Design the outer wall of a bench-sized vacuum gauge, handled by fitters in a clean workshop. Heights are from the sleeve's lower edge.

1. It stands on a Ø54 step and slides over a Ø52.35 base, 11.9 high. The base has two M2 threads at height 6, 30° to each side of the back.
2. A film label, 40 × 14, covers both screws from height 2.9, so the heads may not stand out.
3. A plastic cap, Ø55 outside, sits on the upper edge: level at 66.4 behind, then falling forward at 54° through 65.7 on the axis.
4. The cap's lip is Ø51.6. Four sprung barbs reach out to Ø53.2, with their catching faces at 49.3 and their tips down to 46.4.
5. A hand pushes 150 N sideways at the top.
6. Yearly quantity: 4,000.

Stock 304 tube, 55 × 1.5 mm, already has the outside and the Ø52 bore that the cap's lip needs. Little is left to cut, and polished stainless steel needs no paint. Where the full tube grips the base, 150 N at 66 mm bends it to only about 3 MPa.

The lower end is bored Ø52.4 for 12.5 mm, slightly deeper than the base is high, so the edge lands on the step. Play on the base is 0.05 mm, and a small chamfer leads it on.

An internal groove, Ø53.2 × 3, takes the barbs and leaves a 0.9 mm wall. Its upper face lies at 49.4, 0.1 mm above the catching faces, so the cap can snap home.

The front is milled off in one plane at 54°, which needs a single tilted setup. The two screw holes are countersunk so that the heads lie 0.1 mm below the surface and the label stays smooth.

CAD program (FreeCAD, mm):

```python
"""Sleeve."""

import FreeCAD as App
import Part
from FreeCAD import Vector

BODY_D = 55
BODY_H = 69
EDGE = 0.3
SIDE_L = 6
SIDE_CLEAR = 2.2
SIDE_HEAD = 3.8
SIDE_SUNK = 0.1
SIDE_ANGLES, SIDE_Z = (60, 120), 6  # under the nameplate, which seals the calibrated gauge
BASE_SEAT = 52.4
BASE_H = 12.5
STEP_H = 0.6
SLEEVE_BORE = 52
SLANT_ANGLE = 54
CAP_TOP = 2
CAP_WALL = 1.6
HOOK_DROP = 19
GROOVE_D, GROOVE_W = 53.2, 3  # takes the barbs
SLEEVE_H = BODY_H - STEP_H - CAP_TOP
SLANT = App.Rotation(Vector(1, 0, 0), SLANT_ANGLE)
SLEEVE_CUT = App.Placement(Vector(0, 0, BODY_H - STEP_H) + SLANT.multVec(Vector(0, 0, -CAP_WALL)), SLANT)

# Half section as (radius, z), turned about the Z axis
groove_top = BODY_H - STEP_H - HOOK_DROP
section = [
    (BASE_SEAT / 2 + EDGE, 0),
    (BODY_D / 2 - EDGE, 0),
    (BODY_D / 2, EDGE),
    (BODY_D / 2, SLEEVE_H),
    (SLEEVE_BORE / 2, SLEEVE_H),
    (SLEEVE_BORE / 2, groove_top),
    (GROOVE_D / 2, groove_top),
    (GROOVE_D / 2, groove_top - GROOVE_W),
    (SLEEVE_BORE / 2, groove_top - GROOVE_W),
    (SLEEVE_BORE / 2, BASE_H),
    (BASE_SEAT / 2, BASE_H),
    (BASE_SEAT / 2, EDGE),
]
points = [Vector(r, 0, z) for r, z in section]
profile = Part.Face(Part.makePolygon(points + points[:1]))
sleeve = profile.revolve(Vector(0, 0, 0), Vector(0, 0, 1), 360)

# Slanted top
above = Part.makeBox(4 * BODY_D, 4 * BODY_D, 2 * BODY_D, Vector(-2 * BODY_D, -2 * BODY_D, 0))
above.Placement = SLEEVE_CUT
sleeve = sleeve.cut(above)

# Countersunk side screw holes, 90 degree heads that run on past the outside of the body
clear_r = SIDE_CLEAR / 2
head_r = SIDE_HEAD / 2 + SIDE_SUNK
head_h = head_r - clear_r
over = 1
inward = Vector(-1, 0, 0)
head = Part.makeCone(head_r + over, clear_r, head_h + over, Vector(BODY_D / 2 + over, 0, SIDE_Z), inward)
shank = Part.makeCylinder(clear_r, SIDE_L - head_h, Vector(BODY_D / 2 - head_h, 0, SIDE_Z), inward)
screw_hole = head.fuse(shank)
for a in SIDE_ANGLES:
    sleeve = sleeve.cut(screw_hole.rotated(Vector(0, 0, 0), Vector(0, 0, 1), a))

result = sleeve
Part.show(result)
```
